A swivel castor carries the front of a small robot. This part joins it to the underside of the robot's deck and also steadies the foot of the neck's post.

- Datum: middle of the deck's front edge, y rearward, mm.
- Castor: top plate 38 across × 32 long, holes for M3 screws on 30 × 23, centred at y 22.5. The screws' heads must lie flush under the deck.
- There are 10 between the deck and the castor's plate; the castor hangs on 6 mm standoffs.
- Post: 12.2 × 10 with corners cut 2.5, centred at y 12.15. It comes through the 5 mm deck and ends 3 below the deck's underside.
- Loads: 3.3 N upward from the castor; 5 N rearward on the post, 81 above the deck's top.
- Indoors, dry. One a year.

The standoffs leave 4 mm under the deck, so the part is a plate of 4 mm PVC board, routed to 43 × 42 mm. That is larger than the castor's plate all round and gives a broad glue face.

The post decides the seat. In the 5 mm deck alone, its 7.2 mm wide flat would press with about 6 × 417 / (7.2 × 5²) = 14 MPa. A seat 3 mm deep in this plate lengthens the hold to 8 mm and brings that down to about 6 × 425 / (7.2 × 8²) = 5.5 MPa. The seat has 0.1 mm a side for glue and leaves a 1 mm floor.

Four countersinks in the upper face take the castor's screws flush, so the plate lies flat on the deck. The nearest ones stay 5 mm from the seat.

The model, in FreeCAD:

```python
"""Nose plate. x and y start from the middle of the deck's front edge, z from the plate's underside; the upper face lies on the deck."""

import FreeCAD as App
import Part
from FreeCAD import Vector

DECK_R = 1
THIN_T = 4  # thickness of the board
PLAY = 0.1  # a side, for the glue in a housing
LEAD_IN = 0.4
NOSE_W = 43
NOSE_L = 42
NOSE_FRONT = 0.5
PAN_Y = 18
CASTOR_Y = 22.5
CASTOR_HOLES = (30, 23)
SERVO_L = 22.8
SERVO_W = 12.2
SERVO_EARS = 32.3
SERVO_NOSE = 6.1
SERVO_EAR_TIP = SERVO_NOSE + (SERVO_EARS - SERVO_L) / 2
MOUNT_FRONT = PAN_Y - SERVO_EAR_TIP
POST = (SERVO_W, 10)
POST_Y = MOUNT_FRONT + POST[1] / 2
POST_SEAT = 3  # depth in the nose plate
MORTISE_R = 3.3
M3_CLEAR, M3_SINK = 3.4, 6.72  # ISO 10642
SIDES = (-1, 1)
CASTOR_SCREWS = [(a * CASTOR_HOLES[0] / 2, CASTOR_Y + b * CASTOR_HOLES[1] / 2) for a in SIDES for b in SIDES]


def rounded_box(width, length, height, radius):
    """A box with rounded upright edges, centred in x and y, standing on z = 0."""
    box = Part.makeBox(width, length, height, Vector(-width / 2, -length / 2, 0))
    return box.makeFillet(radius, [e for e in box.Edges if e.BoundBox.ZLength > height / 2])


def mouth(shape, end):
    """The edges round the openings in a piece's top face (-1) or bottom face (0)."""
    face = sorted(shape.Faces, key=lambda f: f.CenterOfMass.z)[end]
    return [e for w in face.Wires if not w.isSame(face.OuterWire) for e in w.Edges]


def mortise():
    """Takes the neck's post."""
    return rounded_box(POST[0] + 2 * PLAY, POST[1] + 2 * PLAY, POST_SEAT, MORTISE_R)


plate = rounded_box(NOSE_W, NOSE_L, THIN_T, DECK_R).translated(Vector(0, NOSE_FRONT + NOSE_L / 2, 0))
plate = plate.cut(mortise().translated(Vector(0, POST_Y, THIN_T - POST_SEAT)))
plate = plate.makeChamfer(LEAD_IN, mouth(plate, -1))

sink_depth = (M3_SINK - M3_CLEAR) / 2  # 90 degree countersink
for x, y in CASTOR_SCREWS:
    plate = plate.cut(Part.makeCylinder(M3_CLEAR / 2, THIN_T, Vector(x, y, 0)))
    plate = plate.cut(Part.makeCone(M3_CLEAR / 2, M3_SINK / 2, sink_depth, Vector(x, y, THIN_T - sink_depth)))

result = plate
Part.show(result)
```
